Two cable conduits end beside a robot's forearm, and this bracket holds their ends while the elbow swings through 313 degrees and drags on them. It mounts on an upright pad with three M6 threads in a level row, 28 mm apart; from the middle thread, measure forward, outward from the pad, and down. The conduit holders have feet 28 mm wide and hang from a plane 24 mm down: one is centred 14 mm forward and 21 mm out with M6 screws 30 mm to its front and rear, the other 93 mm forward and 33 mm out with screws at 34 mm. An upright socket plate, also fixed to the arm elsewhere, has its front face 139 mm forward and M6 holes 33 mm out, 89 and 105 mm down. Hosed water reaches everything, and 1,500 are needed a year.

Three planes meet here: the pad, the holders' plane and the socket plate. One sheet with two bends joins them, so I cut it by laser from 3 mm S235, bend it and zinc plate it.

The middle is a level shelf. It is 30 mm wide, 1 mm more than a holder's foot on each side, and it jogs outward by 12 mm on its way forward because the second holder stands that much further out. Nuts go on top, where a spanner reaches them.

A tab 84 mm long is bent up against the pad and takes all three screws. That wide foot resists the twist when a conduit pulls on the overhanging end.

At the front a leg is bent down by 90 mm, which leaves 9 mm below the middle of the lower socket-plate hole. Since that plate is fixed to the arm as well, it props the shelf's free end. All holes are 6.6 mm, which gives the three fixings some play to line up.

The model, in CadQuery:

```python
"""Arm bracket. x points forward, y in toward the pad and z up, from the underside of the shelf.
The pad's middle thread lies at (208, -78, 24). Heights in the constants count from the elbow's axis, 104 under the shelf."""

import cadquery as cq

CLEARANCE = {3: 3.4, 4: 4.5, 5: 5.5, 6: 6.6, 8: 9, 10: 11, 12: 13.5}

HOLDER_SCREW = {"harness": 30, "supply": 34}
BRACKET_FACE = -78
BRACKET_SPOTS = [(x, 128) for x in (180, 208, 236)]

BRACKET_T = 3
SHELF, SHELF_WIDE = 104, 30
ARM_HOLDERS = {"harness": (222, -99), "supply": (301, -111)}
SHELF_BACK, SHELF_FRONT, SHELF_EDGE = BRACKET_FACE - 2 * BRACKET_T, 344, ARM_HOLDERS["supply"][1] - SHELF_WIDE / 2
TAB = (166, 250)
STRAP_SPOTS = [(ARM_HOLDERS["supply"][1], z) for z in (23, 39)]

t = BRACKET_T


def leg(plane, up, height, length):
    """A flange bent through 90 degrees, up or down, from the shelf's edge at the plane's origin."""
    low, high = (0, t) if up > 0 else (t, 0)
    bend = low + up * 2 * t  # where the bend ends and the flange runs straight
    return (
        plane.moveTo(-1, low)
        .lineTo(0, low)
        .tangentArcPoint((2 * t, bend), relative=False)
        .lineTo(2 * t, height)
        .lineTo(t, height)
        .lineTo(t, bend)
        .tangentArcPoint((0, high), relative=False)
        .lineTo(-1, high)
        .close()
        .extrude(length)
    )


shelf = (
    cq.Workplane("XY")
    .polyline([
        (156, SHELF_BACK),
        (156, SHELF_BACK - SHELF_WIDE),
        (244, SHELF_BACK - SHELF_WIDE),
        (256, SHELF_EDGE),
        (SHELF_FRONT, SHELF_EDGE),
        (SHELF_FRONT, SHELF_EDGE + SHELF_WIDE),
        (290, SHELF_EDGE + SHELF_WIDE),
        (278, SHELF_BACK),
    ])
    .close()
    .extrude(t)
    .edges("|Z").edges("not(<X or >X)").fillet(6)
    .edges("|Z and <X").fillet(4)
    .faces(">Z").workplane(origin=(0, 0, 0))
    .pushPoints([(x + s * HOLDER_SCREW[k], y) for k, (x, y) in ARM_HOLDERS.items() for s in (-1, 1)])
    .hole(CLEARANCE[6])
)

tab = leg(cq.Workplane("YZ", origin=(TAB[1], SHELF_BACK, 0)), 1, 140 - SHELF, TAB[0] - TAB[1])
tab_holes = (
    cq.Workplane("XZ", origin=(0, BRACKET_FACE, 0))
    .pushPoints([(x, z - SHELF) for x, z in BRACKET_SPOTS])
    .circle(CLEARANCE[6] / 2)
    .extrude(t)
)

strap = leg(cq.Workplane("XZ", origin=(SHELF_FRONT, SHELF_EDGE, 0)), -1, 14 - SHELF, -SHELF_WIDE)
strap_holes = (
    cq.Workplane("YZ", origin=(SHELF_FRONT + 2 * t, 0, 0))
    .pushPoints([(y, z - SHELF) for y, z in STRAP_SPOTS])
    .circle(CLEARANCE[6] / 2)
    .extrude(-t)
)

result = shelf.union(tab).union(strap).cut(tab_holes).cut(strap_holes)
```
